- Protects the cables that cross the floor between the two column bases of a welding positioner.
- The bases' facing walls are 5,420 mm apart. An 8 mm end plate with a 70 mm hole sits on each wall, and the part runs from plate to plate.
- Its centre line is 85 mm above the floor. Supports stand at mid-length and 1,351 mm to each side.
- Cables: one of 16 mm, one of 10, one of 8, four of 9 and six of 5, pulled through after erection.
- Someone may step on it between supports: 1 kN. Sparks and dragged hoses are normal.
- Room: 100 mm across, about the centre line.
- Six a year.

The thirteen cables fill 702 mm2. A standard 76.1 x 3.2 pipe has a 69.7 mm bore, or 3,816 mm2, so they take 18% of it and pull through easily. The bore also meets the 70 mm holes in the end plates with almost no step to catch a cable.

The length is 5,420 - 2 x 8 = 5,404 mm, sawn square from S235 pipe.

A 1 kN step midway between supports gives 1,000 x 1,351 / 4 = 338 N m. On a section modulus of 12,800 mm3 that is 26 MPa, so the wall is thick enough for feet as well as sparks. The pipe has no holes of its own, since cables enter and leave only at its ends.

CAD program (FreeCAD, mm):

```python
"""Floor conduit."""

import FreeCAD as App
import Part
from FreeCAD import Vector

COLUMN_X = 3150  # half the distance between the columns
BASE_W = 1040
BASE_U = 80
BASE_INNER = BASE_U - BASE_W / 2
CONDUIT_D = 76.1
CONDUIT_WALL = 3.2
CONDUIT_FLANGE_T = 8
CONDUIT_L = 2 * (COLUMN_X + BASE_INNER - CONDUIT_FLANGE_T)

pipe = Part.makeCylinder(CONDUIT_D / 2, CONDUIT_L)
bore = Part.makeCylinder(CONDUIT_D / 2 - CONDUIT_WALL, CONDUIT_L)

result = pipe.cut(bore)
Part.show(result)
```
